- Closes the back of a benchtop cooling circulator, holds its mains inlet and lets the coolant pipes out.
- Positions are (x, z) in mm from the cabinet's middle and the bench. The inner face lies at y = 417.5 behind the front edge.
- Cabinet: 220 wide, corner radius 15; top cover's underside at z = 479.
- Base and deck flanges touch the inner face: M4 nuts at (±45, 31) and (±45, 199).
- Side panels and top cover lap the outer face: M4 at (±86.5, 60, 250 and 440) and (±55, 469).
- Snap-in inlet, body 27.5 × 31.5: (58, 435).
- Pipes of 10 mm in grommets for 20 mm holes: (−54, 406), (56, 352), (−54, 350), (−54, 232.5).
- Sight glass, hexagon 27 across flats, passes through at (0, 338).
- Six M4 × 10 weld studs on the inner face take the earth wires of the inlet, bulkhead, sides, top cover and pump: (15, 392, 408 and 450) and (−15, 408, 434 and 450).
- About 33 m³/h of warm air leaves below the deck. Fingers stay out.
- At most 0.1 ohm to earth; coolant drips. 1,000 a year.

This panel ties the base, deck, sides and top together, so the hole pattern matters most. Laser cutting places all the holes in one setting. The sheet is 1.5 mm DC01, bent and powder coated. The six earth studs are welded to the bare sheet and masked before coating; the program leaves them out.

It is 190 mm wide, which brings its edges to where the cabinet's 15 mm corners begin. There it turns forward in two flanges that stiffen the full height. It ends at z = 478, 1 mm below the top cover.

Three rows of 13 slots, each 4 × 34 mm, open 53 cm² below the deck. The air leaves at 33 / 3,600 / 0.0053 = 1.7 m/s, and 4 mm keeps fingers out.

The inlet's opening is 27.8 × 31.8 mm, 0.3 mm over its body, so that it still snaps in after painting. The sight glass measures 31.2 mm over its corners. Its 37 mm hole leaves 2.9 mm all round, so the panel does not bear on a fitting that is fixed to the tank.

Holes for the base and deck screws are 5 mm, to allow some shift.

The part in build123d (millimetres):

```python
"""Rear panel."""

from math import radians, tan
from build123d import *

WIDTH, DEPTH, FLOOR, TOP, CORNER_R = 220, 420, 20, 480, 15
SKIN = 1
SHEET = 1.5
SNAP_FIT = 0.3
SIDE_X = WIDTH / 2
REAR_Y = DEPTH - SKIN
FASCIA_LOW = 355.5
BULKHEAD_Y = 22
TAB_X = 70
TAB_Z = (31, 340)
SLOT = (4, 34)
SLOT_PITCH = 10
ROW_Z = 73
ROW_PITCH = 50
FEET = [(x, y) for x in (-90, 90) for y in (60, DEPTH - 60)]
M4_WIDE = 5
CLINCH_HOLE = 5.4
INLET_CUT, INLET_AT = (27.5, 31.5), (58, 435)  # IEC 60320 C14 with fuse drawer, above all the ports
CORE_AT, TUBES, TUBE_PITCH, FLAT_TUBE = Vector(0, 39, 142), 20, 10, (20, 2)
FIN_H = TUBE_PITCH - FLAT_TUBE[1]
CORE_Z = (TUBES * TUBE_PITCH + FIN_H) / 2
SHROUD_Y = 78
SHROUD_SCREW = (30, 68)
FAN_FLANGE = 4
FAN_HOLES = 124
FAN_Z = 125
DECK_Z = 210
RISER = (-54, 14)
OUTLET, RETURN, OVERFLOW, DRAIN = (RISER[0], 406), (56, 352), (RISER[0], 350), (RISER[0], 232.5)
PORTS = [OUTLET, RETURN, OVERFLOW, DRAIN]
PORT_HOLE = 20
SIGHT_AT = (0, 338)
SIGHT_D = 32
X, Y, Z = Vector(1, 0, 0), Vector(0, 1, 0), Vector(0, 0, 1)
CUT = Mode.SUBTRACT
SIDES = {"Right side-1": 1, "Left side-1": -1}
PANEL_FIXINGS = [
    *[(side, "Base-1", (s * 99, y, FLOOR - SKIN), -Z, SKIN + SHEET) for side, s in SIDES.items() for y in (110, 310)],
    *[(side, "Bulkhead-1", (s * TAB_X, BULKHEAD_Y - SKIN, z), -Y, 2 * SKIN) for side, s in SIDES.items() for z in TAB_Z],
    *[(side, "Rear panel-1", (s * 86.5, DEPTH, z), Y, SKIN + SHEET) for side, s in SIDES.items() for z in (60, 250, 440)],
    *[("Top cover-1", "Rear panel-1", (x, DEPTH, TOP - 11), Y, SKIN + SHEET) for x in (-55, 55)],
    *[("Rear panel-1", host, (x, REAR_Y, z), Y, 2 * SHEET) for host, z in (("Base-1", FLOOR + 11), ("Deck-1", DECK_Z - 11)) for x in (-45, 45)],
    *[("Base-1", "Bulkhead-1", (x, 10, FLOOR), -Z, SKIN + SHEET) for x in (-30, 30)],
    *[("Fascia-1", "Bulkhead-1", (x, 31, FASCIA_LOW + SKIN), Z, 2 * SKIN) for x in (-35, 35)],
    *[(plate, "Shroud-1", (s * SHROUD_SCREW[0], SHROUD_SCREW[1], CORE_AT.Z + up * (CORE_Z + SHEET)), Z * up, SKIN + SHEET)
      for plate, up in (("End plate-1", 1), ("End plate-2", -1)) for s in (-1, 1)]]
FAN_FIXINGS = [("Fan frame-1", "Shroud-1", (s * FAN_HOLES / 2, SHROUD_Y + FAN_FLANGE, FAN_Z + up * FAN_HOLES / 2), Y, FAN_FLANGE + SKIN)
               for s in (-1, 1) for up in (-1, 1)]
FOOT_FIXINGS = [("Foot", "Base-1", (x, y, FLOOR - 6), -Z, 6 + SHEET) for x, y in FEET]
FIXINGS = PANEL_FIXINGS + FAN_FIXINGS + FOOT_FIXINGS


def at(point, way=Z):
    """The place whose z axis leaves a point along a way."""
    return Plane(point, x_dir=Y if Vector(way).X else X, z_dir=way).location


def on_rear(spot, y=REAR_Y):
    return at((spot[0], y, spot[1]), Y)


def bent(radius, *points):
    """Straight runs through the points, with a bend at each corner."""
    here, *rest = map(Vector, points)
    with BuildLine() as line:
        for corner, beyond in zip(rest, rest[1:]):
            a, b = (corner - here).normalized(), (beyond - corner).normalized()
            setback = radius * tan(radians(a.get_angle(b) / 2))
            run = Line(here, corner - a * setback)
            here = TangentArc(run @ 1, corner + b * setback, tangent=a) @ 1
        Line(here, rest[-1])
    return line.wire()


def folded(plane, path, span, t=SKIN, radius=None):
    """Sheet folded along a middle line, between two offsets of the plane."""
    with BuildPart() as p:
        with BuildSketch(plane.offset(span[0])):
            trace(bent(radius or 1.5 * t, *path), t)
        extrude(amount=span[1] - span[0], dir=plane.z_dir)
    return p.part


def pierce(places, d, reach=5):
    """Round holes through the wall at each place of the piece being built."""
    with Locations(*places):
        Cylinder(d / 2, 2 * reach, mode=CUT)


def fixing_holes(copy):
    for held, host, point, way, grip in FIXINGS:
        if copy == held:
            pierce([at(point, way)], M4_WIDE)
        if copy == host:
            pierce([at(point, way) * Pos(0, 0, -grip)], CLINCH_HOLE)


x, y = SIDE_X - CORNER_R - SHEET / 2, REAR_Y - SHEET / 2
with BuildPart() as p:
    add(folded(Plane.XY, [(-x, y - 12), (-x, y), (x, y), (x, y - 12)], (FLOOR, TOP - 2 * SKIN), SHEET))
    with BuildSketch(Plane.XZ.offset(-REAR_Y)):
        with Locations((0, ROW_Z + ROW_PITCH)), GridLocations(SLOT_PITCH, ROW_PITCH, 13, 3):
            Rectangle(*SLOT)
        with Locations(INLET_AT):
            Rectangle(INLET_CUT[0] + SNAP_FIT, INLET_CUT[1] + SNAP_FIT)
    extrude(amount=SHEET, mode=CUT)
    pierce([on_rear(port) for port in PORTS], PORT_HOLE)
    pierce([on_rear(SIGHT_AT)], SIGHT_D + 5)
    fixing_holes("Rear panel-1")

result = p.part
```
